Please design the serving surface of a robot's third shelf. A neck that carries the screen and a top deck rises through its front edge.

Coordinates in mm from the shelf's centre, on top of the steel carrier; x across, y to the rear. Covers below end 1.5 above the carrier, with an outline of 458x507 and 143 corners; continue it. At serving height the neck is 305 wide. Its rear face lies at y = -206, with elliptical corners 40 wide and 25 deep, and it fills everything from there to the front edge. It doesn't move.

The carrier is 2 thick. Its 4.5 holes are at (±43,120) and (±129,±120), for 3.5 mm tapping screws from above, which bite into bosses of the cover below, right under the carrier. Two more such bosses are at (±43,-120), where the carrier has a window. Its windows are 140x80, centred at (0,-155), (0,55) and (0,165), and 50x90 at (±160,60). Rubber strips, 290x14x2, lie along y over these screws; their hollow studs are 12.9 in diameter.

The shelf takes 10 kg, and a spilt drink should not run down beside the neck. Keep within 12 of the carrier. 1,000 pieces per year.

A notch that follows the neck, with a raised edge round it, is the main task. Injection moulding in PC-ABS gives both together with the strips' beds and the screws' wells.

The notch keeps at least 0.6 mm from the neck, with the same elliptical corners. The tray's rim, 7 mm wide and 2 mm high, doesn't stop there but runs on round the notch, 6.4 mm wide at its sides and rear, so a spill meets an edge before it reaches the neck.

Outside, the tray continues the 458 × 507 mm outline, 0.6 mm above the covers. The serving face lies 7.5 mm above the carrier and the rim at 9.5.

The 3 mm skin has ribs both ways; the crosswise ones reach down to the carrier, so most of the 10 kg rests on steel. Four of the six cross the carrier's windows, where the plastic spans 140 mm. Of 10 kg spread over the tray, such a span bears about 6 N and sags by less than 0.5 mm. Eight wells sink the screw heads. Their 12 mm mouths grip the 12.9 mm studs, and beds 0.8 mm deep keep the strips in line.

Two wells need more than a flat foot. At (±43,-120) only 2.7 mm of each foot reaches steel, as the carrier's front window runs to y = -115, and under the screw a flat foot would leave a 2 mm gap between well and boss. So each of the two has a spigot, 7.5 mm wide and 2 mm long, which reaches through the window and stands on the boss. The spigots clear the window's edge by 1.25 mm, so the tray can be lowered 1 mm behind its place and then pushed forward to the leaning neck.

The model, in CadQuery:

```python
"""Upper tray. Here z is the height above the floor: the carrier's top, the brief's zero, lies at z = 794.5."""

import math
import cadquery as cq

SIDES = (1, -1)
FAR = 400  # beyond every cover
CLEAR = {3: 3.4, 3.5: 4, 4: 4.5, 5: 5.5, 6: 6.6, 8: 9}  # clearance holes, by screw
WALL = 3
RIB = 1.8
DRAFT = 0.75
SEAM = 0.6
TAPPING_D = 3.5
WELL_WALL, WELL_FLOOR = 1.8, 2.5  # hollow bosses that sink a screw's head
SPIGOT_D = 7.5  # under the two wells over the carrier's front window, whose edge is 5 from their screws
BODY_PLAN = (86, -110.5, 110.5)
TUB_R = 143
CEILING = 769
RIM_TOP = 796
UPPER_TOP = 802
UPPER_RIM, UPPER_RIM_W = 804, 7
SHEET_T = 2  # the steel carrier under the tray
STRIP_L = 290
STRIP_W = 14
STRIP_SUNK = 0.8
STRIP_PITCH = 86
TRAY_SCREW_Y = 120  # under the strips
WELL_MOUTH = 12
LEAN = 12
HEAD_PLAN, HEAD_R = (92, -74, 126.5), 136  # the top deck's plan at height LIP_TOP, where the neck's slope is measured from
LIP_TOP = 1037
NECK_HALF = 152.5
NECK_DEEP = 52
NECK_CORNER = 40
NECK_SQUASH = 0.625
NECK_Z = RIM_TOP + SEAM
TUBE = 20
BEAM_Z = CEILING + WALL + 0.5
BEAM_TOP = BEAM_Z + TUBE
SEAT = BEAM_TOP + SHEET_T


def tan(degrees):
    return math.tan(math.radians(degrees))


def cos(degrees):
    return math.cos(math.radians(degrees))


def neck_y(z, deep=0):
    """y at height z of the leaning plane that lies so deep behind the neck's front."""
    return HEAD_PLAN[1] - HEAD_R + (z - LIP_TOP) * tan(LEAN) + deep / cos(LEAN)


STRIP_XS = [(k - 1.5) * STRIP_PITCH for k in range(4)]
TRAY_SCREWS = [(x, side * TRAY_SCREW_Y) for x in STRIP_XS for side in SIDES]


def rounded_body(low, high, corner, radius):
    """The side profile from low to high, each (radius, z), led round the body's plan; the selected corner is rounded."""
    half, front, rear = BODY_PLAN
    width, depth = 2 * half, rear - front
    section = (
        cq.Sketch()
        .polygon([(0, low[1]), low, high, (0, high[1]), (0, low[1])])
        .vertices(corner)
        .fillet(radius)
    )
    body = (
        cq.Workplane("XY", origin=(0, (front + rear) / 2, low[1]))
        .rect(width, depth)
        .extrude(high[1] - low[1])
    )
    for x, y, u, v, length in (
        (half, rear, 1, 0, depth),
        (-half, rear, 0, 1, width),
        (-half, front, -1, 0, depth),
        (half, front, 0, -1, width),
    ):
        plane = cq.Plane(origin=(x, y, 0), xDir=(u, v, 0), normal=(v, -u, 0))
        turn = cq.Workplane(plane).placeSketch(section).revolve(90, (0, 0, 0), (0, 1, 0))
        side = cq.Workplane(plane).placeSketch(section).extrude(length)
        body = body.union(turn).union(side)
    return body


def rib_profile(root, tip):
    """The section of a drafted rib from height root to tip."""
    lean = abs(tip - root) * tan(DRAFT)
    return [(-RIB / 2, root), (RIB / 2, root), (RIB / 2 - lean, tip), (lean - RIB / 2, tip)]


def upper_tray_body(inset=0):
    """Its rim goes on round the neck's foot."""
    rim, behind = TUB_R - UPPER_RIM_W, neck_y(UPPER_RIM, NECK_DEEP) + UPPER_RIM_W - inset
    neck_rim = (
        cq.Workplane("XY", origin=(0, behind - FAR / 2, UPPER_TOP))
        .box(2 * (NECK_HALF + UPPER_RIM_W - inset), FAR, 40)
        .edges("|Z")
        .fillet(NECK_CORNER * NECK_SQUASH - inset)
    )
    dish = rounded_body(
        (rim - 5 + inset / 4, UPPER_TOP - inset),
        (rim + 1 + inset / 4, UPPER_RIM + 0.5 - inset),
        "<Y and (not <X)",
        6,
    ).cut(neck_rim)
    return rounded_body(
        (TUB_R - inset, NECK_Z),
        (TUB_R - 0.15 - inset, UPPER_RIM - inset),
        ">Y and (not <X)",
        3.5 - inset,
    ).cut(dish)


def neck_notch():
    """The neck stands in this notch of the upper tray."""
    rear, flat, deep = neck_y(UPPER_RIM, NECK_DEEP) + SEAM, NECK_HALF - NECK_CORNER, NECK_CORNER * NECK_SQUASH + SEAM
    half = NECK_HALF + SEAM
    return (
        cq.Workplane("XY", origin=(0, 0, RIM_TOP))
        .moveTo(half, rear - deep)
        .ellipseArc(NECK_CORNER + SEAM, deep, 0, 90)
        .lineTo(-flat, rear)
        .ellipseArc(NECK_CORNER + SEAM, deep, 90, 180)
        .lineTo(-half, rear - deep - 100)
        .lineTo(half, rear - deep - 100)
        .close()
        .extrude(10)
    )


tray = upper_tray_body().cut(upper_tray_body(WALL))

# hollow bosses for the screws
well_d = WELL_MOUTH - 2 * (UPPER_TOP - STRIP_SUNK - SEAT - WELL_FLOOR) * tan(DRAFT)
well_h = UPPER_TOP - SEAT - 1
tray = tray.union(
    cq.Workplane("XY", origin=(0, 0, SEAT))
    .pushPoints(TRAY_SCREWS)
    .circle(well_d / 2 + WELL_WALL)
    .extrude(well_h, taper=-DRAFT)
)

# ribs
rib_x, rib_y = 165, 180
long_rib = cq.Workplane("YZ").polyline(rib_profile(UPPER_TOP - 2, SEAT)).close().extrude(rib_x, both=True)
cross_rib = cq.Workplane("XZ").polyline(rib_profile(UPPER_TOP - 2, SEAT + 0.5)).close().extrude(rib_y, both=True)
for v in (-rib_y, -80, -27, 27, 80, rib_y):
    tray = tray.union(long_rib.translate((0, v, 0)))
for u in (-rib_x + 2, -85, 0, 85, rib_x - 2):
    tray = tray.union(cross_rib.translate((u, 0, 0)))

# spigots: they reach through the carrier's front window, from two wells to the cover's bosses
tray = tray.union(
    cq.Workplane("XY", origin=(0, 0, SEAT + 1))
    .pushPoints([(side * STRIP_PITCH / 2, -TRAY_SCREW_Y) for side in SIDES])
    .circle(SPIGOT_D / 2)
    .extrude(-(SHEET_T + 1), taper=DRAFT)
)

# the beds of the four strips, the screws' wells under them, and the screw holes
beds = (
    cq.Workplane("XY", origin=(0, 0, UPPER_TOP - STRIP_SUNK))
    .pushPoints([(x, 0) for x in STRIP_XS])
    .slot2D(STRIP_L + SEAM, STRIP_W + SEAM, 90)
    .extrude(STRIP_SUNK + 1)
)
rooms = (
    cq.Workplane("XY", origin=(0, 0, SEAT + WELL_FLOOR))
    .pushPoints(TRAY_SCREWS)
    .circle(well_d / 2)
    .extrude(well_h + WALL, taper=-DRAFT)
)
holes = (
    cq.Workplane("XY", origin=(0, 0, SEAT - WALL))
    .pushPoints(TRAY_SCREWS)
    .circle(CLEAR[TAPPING_D] / 2)
    .extrude(2 * WALL)
)
tray = tray.cut(beds).cut(rooms).cut(holes)

result = tray.cut(neck_notch())
```
